We need the lid over the filter bay of a pool robot, opened by hand at every emptying. Datum: robot's centre on the floor; x across, y toward the hinge, z up, mm.

Shut, it rests on the shell's ledge at z 169, which curves down toward the front; the shell's sides are at x ±146.5. Beads 2.5 high stand on the ledge: one across the front at y −158.6, just behind the finger recess for the latch, and one along each side near x ±138. It swings 125° about y 5, z 214 on two arms. Their plates, 43 × 19, meet it from below at x ±88, y −36.5, z 211.9, with two 3.5 screws 24.5 apart. Two latch slots, 10 wide and 4.5 high, lie at x ±35, z 130 in a face near y −164.6. Behind it a sill stands at y −23.5, z 219, in front of the pump deck. The deck's round collar, 76 across about x 0, y 5 and up to z 224, reaches forward to y −33, into the lid's back edge; the sill runs round it, 2.5 wide. The basket's two studs, at x ±57.6, y −54 to −49, end 10 above a plane that rises 23° from y −153, z 153. A U-shaped trim clips on through three openings.

A clogged filter sucks the lid down with up to 0.05 bar. Sun, chlorine; 30,000 a year.

Sun on an unpainted face points to ASA. The lid is an injection-moulded dome with a 2.5 mm skin and a sunken channel for the trim.

Suction presses it onto the ledge, so the skin has to be stiff. Two rims run round underneath, 6 mm apart, with cross ribs about every 10 mm at the front and back. Bosses and ribs above each arm's plate carry the hinge load into the skin.

The latch is part of the moulding: a tongue about 1.5 mm thick, 80 mm wide at its tip, with two catches 8.2 mm wide for the 10 mm slots. They hook in by about 1.4 mm and are square on top, so the lid opens only when the tongue is pulled. One slide forms them.

Water that slips in under the lid would miss the filter. A lip therefore laps the sill at the back with a 0.4 mm gap, and another follows the front. Two short ribs stand half a millimetre over the basket's studs and hold the basket down.

The part in build123d (millimetres):

```python
"""Top lid."""

import math
from functools import cache
from build123d import *

WALL, DRAFT, FINE = 2.5, 1.0, 0.55  # usual wall; draft of walls, and of ribs and bores
PILOT = {2.9: 2.3, 3.5: 2.8, 4.2: 3.3}  # cored holes for thread-forming screws
LEDGE_Z = 169
STEP_Y = -20
CROWN_Z = 226
LEDGE = [(0, 40), (0, LEDGE_Z), (-143, LEDGE_Z, 110), (-200, 101), (-200, 40)]
CATCH_X = 35
CATCH_Z = 130
PUMP_Y = 5
COLLAR_R = 38
SILL_X, SILL_Y, SILL_Z = 79, -23.5, 219  # the step in front of the deck, which the lid laps
LID_BACK = -21
LID = [(0, 227, 1500), (97, 222.5, 62), (116, 217, 48), (135, 200, 85), (153, 171), (153, 168)]
LID_PATH = [(400, 14.6), (62, 71), (0, 30)]
LID_PLAN = [(100, -175), (136.5, -143, 30), (143.5, -90, 300), (147, LID_BACK - 9, 100), (147, LID_BACK)]
RIM = [(0, -152.3), (71, -151), (119.5, -139.5, 9), (119, -58, 12), (64, -63), (0, -62.5)]
RIM_GAP, RIM_RIB_PITCH, RIM_BACK, SKIRT_X, SKIRT_RIBS = 6, 10, -48, 133.5, (-33, -54.5, -76, -102)
TRIM = [(0, -145.5), (65, -144, 42), (83.5, -46, 2), (67.5, -46, 2), (54, -117, 24), (0, -118)]
CLIPS = [(0, -133.5, 90, 22, 10), (65.6, -95, -11.5, 13.5, 22), (-65.6, -95, 11.5, 13.5, 22)]  # window: x, y, turn, between the clips, along them
ARM_X = 88
PLATE = (43, 19)
PLATE_Y = -36.5
PLATE_Z = 211.9
PLATE_PITCH = 24.5
CATCH_W = 8.2
NIB_Y = -163.2
LIP_ROOT = (53.5, -164.4, 146)
LIP_TIP = (40, -171.5, 127)
SLOPE = 23
SLOPE_AT = (0, -153, 153)
PLATEAU = 8
STUD_X, STUD_TOP = 57.6, PLATEAU + 2  # the shut lid stands half a millimetre over the basket's studs


def both(half):
    """Corners of an outline that is symmetric about u = 0, from its right half."""
    return [*half, *[(-u, *rest) for u, *rest in reversed(half) if u]]


def rect(w, h, r=0, u=0, v=0):
    return [(u + a * w / 2, v + b * h / 2, r) for a, b in ((-1, -1), (1, -1), (1, 1), (-1, 1))]


def polar(r, angle):
    return r * math.cos(math.radians(angle)), r * math.sin(math.radians(angle))


def lean(height, draft=FINE):
    return abs(height) * math.tan(math.radians(draft))


def outline(corners, grow=0.0, z=0.0):
    """A closed wire through corners (u, v) or (u, v, radius), moved outward by grow."""
    points = [Vector(c[0], c[1], z) for c in corners]
    hand = math.copysign(1, sum(a.X * b.Y - a.Y * b.X for a, b in zip(points, points[1:] + points[:1])))
    bends = []
    for k, corner in enumerate(corners):
        come, go = (points[k] - points[k - 1]).normalized(), (points[(k + 1) % len(points)] - points[k]).normalized()
        turn = math.atan2(come.cross(go).Z, come.dot(go))
        at = points[k] + Vector(come.Y + go.Y, -come.X - go.X) * (hand * grow / (1 + come.dot(go)))
        if len(corner) > 2 and corner[2]:
            radius = max(corner[2] + grow * math.copysign(1, turn * hand), 0.3)
            leg = radius * math.tan(abs(turn) / 2)
            bends.append((at - come * leg, at + (go - come).normalized() * radius * (1 / math.cos(turn / 2) - 1), at + go * leg))
        else:
            bends.append((at,))
    edges = []
    for bend, after in zip(bends, bends[1:] + bends[:1]):
        if len(bend) > 1:
            edges.append(Edge.make_three_point_arc(*bend))
        edges.append(Edge.make_line(bend[-1], after[0]))
    return Wire(edges)


def stack(corners, rows, on=Plane.XY):
    """A solid through one outline at several heights: rows of (z, grow)."""
    wires = [on * outline(corners, grow, z) for z, grow in rows]
    sides = [Face(Wire.make_polygon([a @ 0, a @ 1, b @ 1, b @ 0])) if a.geom_type == GeomType.LINE else Face.make_surface_from_curves(a, b)
             for low, high in zip(wires, wires[1:]) for a, b in zip(low.edges(), high.edges())]
    return Solid(Shell([Face(wires[0]), *sides, Face(wires[-1])]))


def taper(corners, z0, z1, draft=DRAFT, grow=0.0, on=Plane.XY):
    """An outline drawn from z0 to z1, narrowing by the draft."""
    if not draft:
        return Solid.extrude(Face(on * outline(corners, grow, z0)), on.z_dir * (z1 - z0))
    return stack(corners, [(z0, grow), (z1, grow - lean(z1 - z0, draft))], on)


def across(corners, half=200, grow=0.0):
    """A side profile (y, z) drawn across the robot."""
    return taper(corners, -half, half, 0, grow, Plane.YZ)


def block(x0, x1, y0, y1, z0, z1):
    return Solid.make_box(x1 - x0, y1 - y0, z1 - z0, Plane((x0, y0, z0)))


def post(u, v, d, z0, z1, draft=FINE, on=Plane.XY):
    """A round boss, or the core pin of a hole, d across at z0."""
    foot = Plane(on.from_local_coords((u, v, z0)), x_dir=on.x_dir, z_dir=on.z_dir * math.copysign(1, z1 - z0))
    return Solid.make_cone(d / 2, d / 2 - lean(z1 - z0, draft), abs(z1 - z0), foot) if draft else Solid.make_cylinder(d / 2, abs(z1 - z0), foot)


def pin(u, v, d, z0, z1, on=Plane.XY):
    return post(u, v, d, z0, z1, 0, on)


def rib(a, b, thick, z0, z1, draft=FINE, on=Plane.XY):
    """A rib from a to b, thick at z0."""
    a, b = Vector(*a), Vector(*b)
    side = Vector(0, 0, 1).cross(b - a).normalized() * (thick / 2)
    return taper([(p.X, p.Y) for p in (a - side, b - side, b + side, a + side)], z0, z1, draft, on=on)


def band(path, thick):
    """Corners of a strip along a path of (u, v, bend radius)."""
    points, sides = [Vector(u, v) for u, v, _ in path], ([], [])
    for k, (_, _, radius) in enumerate(path):
        ways = [(b - a).normalized() for a, b in zip(points[max(k - 1, 0):], points[max(k - 1, 0) + 1:k + 2])]
        come, go = ways[0], ways[-1]
        for side, s in zip(sides, (1, -1)):
            p = points[k] + Vector(come.Y + go.Y, -come.X - go.X) * (s * thick / 2 / (1 + come.dot(go)))
            side.append((p.X, p.Y, radius and radius + s * math.copysign(thick / 2, come.cross(go).Z)))
    return sides[0] + sides[1][::-1]


def pair(*solids):
    return [s for one in solids for s in (one, one.mirror(Plane.YZ))]


def swept(half, y, way, path, inset):
    """A cross-section (x, z) carried from y along straights and arcs that bend down; way is 1 toward +y."""
    face, place, parts = Face(Plane.XZ.offset(-y) * outline(both([*half[:-1], (half[-1][0], half[-1][1] - inset)]), -inset)), Location(), []
    for radius, run in path:
        if radius:
            parts.append(place * Solid.revolve(face, run, Axis((0, y, CROWN_Z - radius), (-way, 0, 0))))
            place *= Pos(0, y, CROWN_Z - radius) * Rot(-way * run, 0, 0) * Pos(0, -y, radius - CROWN_Z)
        else:
            parts.append(place * Solid.extrude(face, (0, way * run, 0)))
            place *= Pos(0, way * run, 0)
    return parts[0].fuse(*parts[1:]).solid()


SLOPED = Plane(SLOPE_AT, x_dir=(1, 0, 0), z_dir=(0, *polar(1, 90 + SLOPE)))


@cache
def dome(inset):
    """The lid's curved top, or what lies deeper than inset under it."""
    return swept(LID, STEP_Y + 1, -1, LID_PATH, inset)


@cache
def lid_body(inset):
    """The lid's outside with the channel for its trim; with an inset, the room under it."""
    with BuildPart() as body:
        add(dome(inset))
        plan = taper(both(LID_PLAN), 130, 230, FINE, 0.3 - inset)
        add(plan + block(-SKIRT_X, SKIRT_X, -40, 0, 140, 230) if inset else plan, mode=Mode.INTERSECT)
        add(taper(both(TRIM), 180, 230, -DRAFT, 0.8 * inset - 0.5) - dome(inset + WALL), mode=Mode.SUBTRACT)
    return body.part.solid()


def lid_lip():
    """The tongue at the latch end and its two catches."""
    (root_x, root_y, root_z), (tip_x, tip_y, tip_z) = LIP_ROOT, LIP_TIP
    tongue = across([(root_y - 0.9, root_z + 6), (root_y - 1, root_z), (tip_y - 0.6, tip_z), (tip_y + 0.8, tip_z - 0.5), (root_y + 0.5, root_z - 0.6), (root_y + 0.9, root_z + 6)])
    shape = taper(both([(tip_x, tip_z - 0.2, 4), (root_x - 2, root_z - 3), (root_x - 1.5, root_z + 7)]), 150, 180, 0, on=Plane.XZ)
    nib = [(tip_y + 0.8, CATCH_Z - 1.8), (NIB_Y - 1.6, CATCH_Z - 1.2), (NIB_Y, CATCH_Z + 1.2), (NIB_Y, CATCH_Z + 1.7), (tip_y + 2.2, CATCH_Z + 1.9)]
    pockets = [taper(rect(2.7, 4, 0, CATCH_X + s * 1.8, CATCH_Z - 1.5), -NIB_Y, -tip_y - 2.9, on=Plane.XZ) for s in (-1, 1)]
    catch = taper(nib, CATCH_X - CATCH_W / 2, CATCH_X + CATCH_W / 2, 0, on=Plane.YZ).cut(*pockets)
    return [tongue & shape, *pair(catch)]


def lid_rim(grow, foot=163):
    return taper(both(RIM), foot, 228, -FINE, grow + 0.45) - taper(both(RIM), foot, 228, FINE, grow - 0.45)


def lid_laps():
    """Right half of the lips that shut the hull against the pool: on the bead behind the finger recess, and on the sill."""
    end = 6 * RIM_RIB_PITCH
    front = (lid_rim(RIM_GAP, 146) & block(0, end, -200, -100, 100, 200)) + rib((end, RIM[0][1] - RIM_GAP + 1.4), (end, -168), 1.2, 146, 200, -FINE)
    back = rib((-1, SILL_Y + 0.8), (SILL_X, SILL_Y + 0.8), 1.3, SILL_Z + 0.4, 226, -FINE) + post(0, PUMP_Y, 2 * (COLLAR_R + WALL), SILL_Z + 0.4, 226, -FINE)
    return [front - across(LEDGE, grow=2.8), back & block(0, 200, -200, SILL_Y + 1.4, 200, 230)]


def lid_ribs():
    """Right half of the two rims and their cross ribs, which stiffen the lid."""
    ribs = [lid_rim(0), lid_rim(RIM_GAP), rib((0, RIM_BACK), (118, RIM_BACK), 1.2, 203, 228, -FINE)]
    for x in [RIM_RIB_PITCH * k for k in range(12)]:
        front = RIM[1][1] + max(x - RIM[1][0], 0) * 0.237 - 1.3 * max(1 - x / RIM[1][0], 0)
        ribs.append(rib((x, front), (x, front - 14), 1.2, 163, 200, -FINE))
        ribs.append(rib((0.955 * x, RIM[-1][1] + max(x - 67, 0) * 0.09), (0.955 * x, RIM_BACK), 1.2, 203, 228, -FINE))
    ribs += [rib(a, b, 1.2, 163, 215, -FINE) for a, b in (((117.4, -138.2), (127, -148)), ((119.5, -132), (132, -132)), ((119.5, -122), (132, -122)))]
    return ribs[0].fuse(*ribs[1:]).cut(block(-200, 0, -200, 0, 100, 240)).cut(taper(rect(400, 400), -60, 12.5, 0, on=SLOPED)).cut(dome(WALL + 7))


def clip_windows():
    return [Location((x, y, 0), turn) * block(-wide / 2, wide / 2, -long / 2, long / 2, 185, 230) for x, y, turn, wide, long in CLIPS]


def clip_frames():
    """The lips at the ends of the clips' windows."""
    lips = [Location((x, y, 0), turn) * block(-wide / 2, wide / 2, v - 0.6, v + 0.6, 185, 230) for x, y, turn, wide, long in CLIPS[:2] for v in (-long / 2 - 0.6, long / 2 + 0.6)]
    return [(lip & dome(WALL + 1)) - dome(2 * WALL + 1.5) for lip in lips if lip.center().X > 0]


with BuildPart() as lid:
    add(lid_body(0) & block(0, 200, -200, 0, 100, 240))
    add(lid_body(WALL), mode=Mode.SUBTRACT)
    skirt = [rib((SKIRT_X, LID_BACK - 1), (SKIRT_X + 0.6, -130), 1.4, 160, 205, -FINE), *[rib((SKIRT_X, y), (148, y), 1.4, LEDGE_Z + 3, 205, -FINE) for y in SKIRT_RIBS]]
    skirt += [rib((ARM_X + PLATE[0] / 2 + 1, y), (SKIRT_X, y), 1.3, 197, 225, -FINE) - dome(WALL + 5) for y in (-37, -26.5)]
    seat = rect(PLATE[0] + 0.6, PLATE[1] + 0.6, 3, ARM_X, PLATE_Y)
    seats = [(taper(seat, PLATE_Z - 2, 226, -FINE, 1.3) - taper(seat, PLATE_Z - 2, 226, FINE)) - block(0, 200, PLATE_Y + PLATE[1] / 2 - 3, 0, 200, 230)]
    seats += [post(ARM_X + s * PLATE_PITCH / 2, PLATE_Y, 7.5, PLATE_Z, 226, -FINE) for s in (-1, 1)] + [rib((ARM_X - 22.5, PLATE_Y), (ARM_X + 22.5, PLATE_Y), 1.4, PLATE_Z + 0.5, 226, -FINE)]
    seats += [rib((x, PLATE_Y - PLATE[1] / 2 - 1), (x, PLATE_Y + PLATE[1] / 2), 1.4, PLATE_Z, 226, -FINE) for x in (ARM_X - PLATE_PITCH / 2, ARM_X + PLATE_PITCH / 2)]  # the plate bears on these
    brow = taper(band([(-32, -37, 0), (0, -47.5, 60), (32, -37, 6), (65.5, -37, 0)], 1.3), 218, 226, -FINE) & block(0, 200, -200, 0, 100, 240)
    foot = rib((STUD_X, RIM_BACK - 8), (STUD_X, RIM_BACK), 1.8, 200, 226, -FINE) - taper(rect(400, 400), -60, STUD_TOP + 0.5, 0, on=SLOPED)  # it holds the basket down
    add([lid_ribs().fuse(brow, foot, *lid_laps(), *skirt, *seats) & lid_body(WALL / 2), *clip_frames()])
    add(across(LEDGE, grow=0.05), mode=Mode.SUBTRACT)
    holes = [pin(ARM_X + s * PLATE_PITCH / 2, PLATE_Y, PILOT[3.5], PLATE_Z, PLATE_Z + 7.7) for s in (-1, 1)]
    add([pin(0, PUMP_Y, 2 * COLLAR_R + 2, 215, 230), *holes, *clip_windows()], mode=Mode.SUBTRACT)
    mirror(about=Plane.YZ)
    add(lid_lip())

result = lid.part
```
